Under each motor of a small drone, a piece must join a foam foot to the motor's mounting pad, 400 a year. The pad is 19.5 mm across with a 4.5 mm centre hole; four M2 cap screws on a 12 mm circle come up from below through flanged brass sleeves, with a shank 3.5 across and 3 long and a flange 4.5 x 0.5, and clamp this piece and the motor together. The foot is a tube 16 mm outside whose top end sits 6 mm below the pad, and it brings 120 N upward in a hard landing or 23 N sideways at the floor, 44 mm below the pad.

The foot needs holding all round against the side load, so this is a socket: 16.3 mm bore, 8 mm deep, with a 0.3 mm chamfer where the foam enters. Above it is a 6 mm floor that takes the landing load flat against the pad. The outside tapers from 19 to 18.6 mm and stays within the pad.

The screws lie sunk in that floor. Recesses 4.8 mm across leave 3 mm of plastic, exactly the sleeves' length, so the brass carries the clamp and the plastic can't creep loose. Flange and head together take 2.5 mm of the 3 mm recess and stay clear of the foot. The foot goes in after the screws, with glue, since a bore with 0.3 mm of play doesn't grip it; to reach the screws again, it is cut off and replaced.

A 4.2 mm pilot, 1.5 mm high, centres the piece in the pad. I print it solid in PETG, standing on the socket's rim, so that pilot and seat are on top. The socket's ceiling and the ledges under the sleeves' flanges then start in mid-air, so both are printed on support, which is pushed out through the open rim. The side load, 23 N x 38 mm, puts a nominal 3 MPa across the layers at the socket's floor.

CAD program (FreeCAD, mm):

```python
"""Leg. A pilot enters the motor's pad, and a socket holds the foot all round; the motor screws lie sunk in the socket's floor."""

from math import cos, radians, sin

import FreeCAD as App
import Part
from FreeCAD import Vector

PAD_HOLE_D = 4.5
LEAD_IN = 0.3  # chamfer on the pilot's end and in the socket's mouth
LEG_TOP_D = 19
LEG_RIM_D = 18.6
LEG_H = 6
LEG_FLANGE = 3
LEG_ACCESS_D = 4.8
LEG_PILOT_H = 1.5
LEG_SOCKET_H = 8
LIMITER = (3.5, 4.5, 0.5)  # shank, flange and flange's thickness of the sleeves round the motor screws
FOOT_D = 16
MOTOR_PCD = 12
PRINT_PLAY = 0.3


def polar(radius, angle):
    return Vector(radius * cos(radians(angle)), radius * sin(radians(angle)), 0)


MOTOR_HOLES = [polar(MOTOR_PCD / 2, 45 + 90 * k) for k in range(4)]

height = LEG_H + LEG_SOCKET_H
rim = Vector(0, 0, -height)

leg = Part.makeCone(LEG_RIM_D / 2, LEG_TOP_D / 2, height, rim)
leg = leg.fuse(Part.makeCylinder((PAD_HOLE_D - PRINT_PLAY) / 2, LEG_PILOT_H))
leg = leg.cut(Part.makeCylinder((FOOT_D + PRINT_PLAY) / 2, LEG_SOCKET_H, rim)).removeSplitter()

mouth = min((e for e in leg.Edges if abs(e.CenterOfMass.z + height) < 0.01), key=lambda e: e.Length)
pilot_end = [e for e in leg.Edges if abs(e.CenterOfMass.z - LEG_PILOT_H) < 0.01]
leg = leg.makeChamfer(LEAD_IN, [mouth] + pilot_end)

for hole in MOTOR_HOLES:
    leg = leg.cut(Part.makeCylinder(LEG_ACCESS_D / 2, height - LEG_FLANGE, rim + hole))
    leg = leg.cut(Part.makeCylinder(LIMITER[0] / 2, height + 1, rim + hole))

result = leg.removeSplitter()
Part.show(result)
```
